A lawn mower's blade hangs under its motor. This part turns the blade with the motor's steel hub and keeps cuttings away from the shaft opening above. The hub itself takes the clamping force.

Heights are upward from the blade's top face, on the shaft's axis.

- Hub: hexagon, 18 mm across flats, from 0 to 7.5 mm, with a 26 mm flange resting above.
- Blade: 2.5 mm thick, flat to 45 mm from the axis, with two 8.2 mm holes 60 mm apart. It must drop off by hand once its hand nut, 72 mm across, is undone.
- Fixed shield above: underside at 8.5 mm, with a 40 mm shaft opening. A round rib on it, 72 to 76 mm across, hangs down to 4 mm. Its four screw heads, 7.6 mm across on a 53 mm circle, hang down to 6.3 mm.
- Keep at least 1 mm from the shield at 3,150 rpm, either way round.
- A strike on a root can put 15 Nm between hub and blade for an instant.
- 15,000 a year.

The clamping force goes through the steel hub, which leaves this part only torque to carry, so it can be plastic. I mould it in PA6-GF30, which is tough enough for strikes.

Two pegs, 8.0 mm across, turn the blade. At 15 Nm each takes 15 / 0.06 = 250 N. Even cored with a 3.5 mm hole, it sees only 6 MPa in shear. The pegs reach 2.3 mm down from the blade's top face, so they end inside the 2.5 mm blade and the nut can't land on them.

The hexagonal hole is 17.92 mm across flats and is pressed onto the hub. A boss 26 mm across gives it 7.3 mm of height. The hub's hexagon is 7.5 mm tall. If the boss were too, one moulded 0.1 mm taller would hold the blade off the hub and take the clamping force, and the plastic would creep until the nut is slack. So the underside of disc and boss lies 0.2 mm above the blade.

The disc is 88 mm across and 2.8 mm thick, which keeps it within the blade's flat. It passes under the shield's rib with 1 mm of gap. An upright ring, 68 mm across, stands inside that rib and rises to 1 mm under the shield. It passes round the screw heads with 1.6 mm of gap. Cuttings would have to turn twice to reach the shaft.

CAD program (CadQuery, mm):

```python
"""Blade carrier. The shaft's axis is z; the blade's top face, the brief's zero, lies at z = 54.5."""

import math
import cadquery as cq

CUT_Z = 40
BLADE_T = 2.5
BLADE_CRANK = 12
PEG_X = 30
PEG_HOLE = 8.2
BLADE_Z = CUT_Z + BLADE_CRANK
SHIELD_Z = 63
HUB_AF = 18
HUB_FLANGE = (26, 2)
BLADE_GAP = 0.2  # under disc and boss, so that only the hub is clamped

BLADE_TOP, SHOULDER_Z = BLADE_Z + BLADE_T, SHIELD_Z + 1
CARRIER_UNDER = BLADE_TOP + BLADE_GAP
HUB_NECK_Z = SHOULDER_Z - HUB_FLANGE[1]


def hole(d, z0, z1):
    """A round peg or hole at each of the two peg places."""
    return (
        cq.Workplane("XY", origin=(0, 0, z0))
        .pushPoints([(PEG_X, 0), (-PEG_X, 0)])
        .circle(d / 2)
        .extrude(z1 - z0)
    )


z = BLADE_TOP
carrier = (
    cq.Workplane("XZ")
    .polyline([(0, CARRIER_UNDER), (44, CARRIER_UNDER), (43.8, z + 3), (34, z + 3), (33.8, z + 7.5), (32, z + 7.5), (31.8, z + 3), (13.2, z + 3), (13, HUB_NECK_Z), (0, HUB_NECK_Z)])
    .close()
    .revolve(360, (0, 0, 0), (0, 1, 0))
)
carrier = carrier.union(hole(PEG_HOLE - 0.2, z - BLADE_T + 0.2, CARRIER_UNDER))
hub = (
    cq.Workplane("XY", origin=(0, 0, z))
    .polygon(6, (HUB_AF - 0.08) / math.cos(math.radians(30)))
    .extrude(HUB_NECK_Z - z)
)
carrier = carrier.cut(hub).cut(hole(3.5, z - BLADE_T, z + 1))

result = carrier
```
